- Winding of one stator tooth in a servo motor: 26 turns, in series with three more coils. It carries 13.3 A continuously and 44 A for a second.
- Former: the lined tooth is 9.5 mm wide. The core is 50 mm long, and end insulators add 3.8 mm at each end.
- Along the tooth there is room from radius 40.75 to 52.55 mm.
- Sideways, the slot's middle plane leaves the motor's axis at 15 degrees to the tooth; 0.28 mm of it is taken by film.
- Both ends go to the rear, at radius 53.7 mm, 5.6 mm to one side of the tooth's middle and 9.9 to the other. They end 14.7 mm beyond the core, through a circuit board.
- A needle winds it with the slot held open.
- About 130 °C; 240,000 coils a year.

Heat sets the wire size, so I look for the thickest round wire that fits. Enamelled copper of 1.5 mm gives 13.3 / 1.77 = 7.5 A/mm².

At a pitch of 1.66 mm, six or seven wires lie side by side along each flank, and four layers make 26. The layers nest in each other's grooves, 1.44 mm apart. Stacked squarely at 1.66, the outermost wire would cross the slot's middle plane near the tooth's tip; nested, it clears the film by about 0.16 mm.

An even number of layers starts and finishes the coil at the yoke, where both ends must leave. Each end steps out to radius 53.7 beyond the liner and runs straight to the board.

The wire moves along the tooth only in the end turns, so the passes through the slot stay straight and parallel. Room of 1 mm is kept there where it climbs to the next layer.

CAD program (FreeCAD, mm):

```python
"""Coil. 26 turns of enamelled wire, about the middle of a tooth; both ends point to the rear."""

import math
import FreeCAD as App
import Part
from FreeCAD import Vector

SHEET = 0.5
SHEETS = 100
STACK = SHEET * SHEETS
STACK_FRONT = -27.5
STACK_REAR = STACK_FRONT - STACK
TOOTH_W = 9
TIP_BACK = 40.5
SLOT_FLOOR = 52.8
LINER_T = 0.25
LINER_OUT = 2.3
WIRE, ENAMEL, WIRE_PITCH = 1.5, 0.04, 1.66
LAYERS, PASSES, CLIMB = 4, 13, 1  # passes through a slot in each layer; room at the end where the wire climbs a layer
NEST = WIRE_PITCH * math.cos(math.radians(30))  # each layer lies in the grooves of the one below
CROWN_H = LINER_OUT + WIRE
CHEEK_H = 12.3
LEAD_X = 53.7
LEAD_R = 2.4
BOARD_T = 1.6
RING_BOARD_Z = STACK_REAR - CHEEK_H - BOARD_T
STUB = 0.8  # of wires and pins beyond the board
LEAD_END = RING_BOARD_Z - STUB


def polar(r, degrees):
    return (r * math.cos(math.radians(degrees)), r * math.sin(math.radians(degrees)))


def coil_conductors():
    """Where the wire passes through the slots, in the order of winding: (radius, across the tooth)."""
    first, low = (TIP_BACK + SLOT_FLOOR) / 2 - (PASSES - 1) * WIRE_PITCH / 4, TOOTH_W / 2 + LINER_T + WIRE_PITCH / 2
    return [(first + (k if layer % 2 else PASSES - 1 - k) * WIRE_PITCH / 2, -(low + layer * NEST) * (-1) ** (layer * PASSES + k)) for layer in range(LAYERS) for k in range(PASSES)]


def end_turn(k):
    """The turn that follows conductor k: the height of its middle from the middle of the core, the radius of its corners, and which of the two carries it on along the tooth."""
    layer = (k // PASSES + (k + 1) // PASSES) / 2
    climbs = sum(min(max(layer - below, 0), 1) for below in range(k % 2, LAYERS - 1, 2))
    return STACK / 2 + CROWN_H + (layer + 0.5) * WIRE_PITCH + climbs * CLIMB, WIRE + WIRE_PITCH / 2 + layer * NEST, (k + k // PASSES + 1) % 2


COIL_START, COIL_FINISH = [(LEAD_X, coil_conductors()[k][1]) for k in (0, -1)]
COIL_LEAD = LEAD_END - (STACK_FRONT + STACK_REAR) / 2
JOG_START = STACK / 2 + LINER_OUT  # beyond the liners both ends step out into the cheek
JOG_ANGLE = math.degrees(math.acos(1 - (LEAD_X - coil_conductors()[0][0]) / (2 * LEAD_R)))
JOG_L = 2 * LEAD_R * math.sin(math.radians(JOG_ANGLE))


def bend_point(start, heading, onward, radius, degrees):
    """The point so many degrees into a bend that sets out along heading and turns towards onward."""
    x, y = polar(radius, degrees)
    return start + onward * (radius - x) + heading * y


def jog(start, end, heading, onward):
    """Two equal and opposite arcs that step the wire sideways."""
    through = bend_point(start, heading, onward, LEAD_R, JOG_ANGLE / 2)
    middle = (start + end) * 0.5
    return [Part.Arc(start, through, middle).toShape(), Part.Arc(middle, start + end - through, end).toShape()]


def smooth_curve(points, heading, onward):
    """The cubic spline through six evenly spaced points, with unit speed along heading at its start and along onward at its end."""
    step = (points[1] - points[0]).Length
    poles = [points[0], points[0] + heading * (step / 3), *points[1:-1], points[-1] - onward * (step / 3), points[-1]]
    weights = [(3, 7, 2), (2, 8, 2), (2, 8, 2), (2, 7, 3)]  # twelfths of the poles about each inner point
    for _ in range(40):  # settles the inner poles until the curve meets the points
        for i, (before, own, after) in enumerate(weights, 2):
            poles[i] = (points[i - 1] * 12 - poles[i - 1] * before - poles[i + 1] * after) * (1 / own)
    spline = Part.BSplineCurve()
    spline.buildFromPolesMultsKnots(poles, [4, 1, 1, 1, 1, 4], [step * i for i in range(6)], False, 3)
    return spline.toShape()


spots = [Vector(x, y, 0) for x, y in coil_conductors()]
rear, outward = Vector(0, 0, -1), Vector(1, 0, 0)

low, high = spots[0] + rear * JOG_START, Vector(*COIL_START, -JOG_START - JOG_L)
path = [Part.LineSegment(Vector(*COIL_START, COIL_LEAD), high).toShape()]
path += jog(high, low, -rear, -outward)

here = low
for k, (spot, following) in enumerate(zip(spots, spots[1:])):
    height, radius, advancing = end_turn(k)
    out, across = Vector(0, 0, (-1) ** k), Vector(0, math.copysign(1, following.y), 0)
    x = (following.x, spot.x)[advancing]
    corners = [(spot + out * (height - radius), out, Vector(x, spot.y, 0) + out * height + across * radius, across),
               (Vector(x, following.y, 0) + out * height - across * radius, across, following + out * (height - radius), -out)]
    for start, heading, end, onward in corners:
        path.append(Part.LineSegment(here, start).toShape())
        if abs(start.x - end.x) < 0.01:
            path.append(Part.Arc(start, bend_point(start, heading, onward, radius, 45), end).toShape())
        else:
            helix = [bend_point(start, heading, onward, radius, a) + Vector((end.x - start.x) * a / 90, 0, 0) for a in range(0, 91, 18)]
            path.append(smooth_curve(helix, heading, onward))
        here = end

low, high = spots[-1] + rear * JOG_START, Vector(*COIL_FINISH, -JOG_START - JOG_L)
path.append(Part.LineSegment(here, low).toShape())
path += jog(low, high, rear, outward)
path.append(Part.LineSegment(high, Vector(*COIL_FINISH, COIL_LEAD)).toShape())

section = Part.Circle(Vector(*COIL_START, COIL_LEAD), Vector(0, 0, 1), WIRE / 2 + ENAMEL).toShape()
coil = Part.Wire(path).makePipeShell([Part.Wire([section])], True, False)

result = coil
Part.show(result)
```
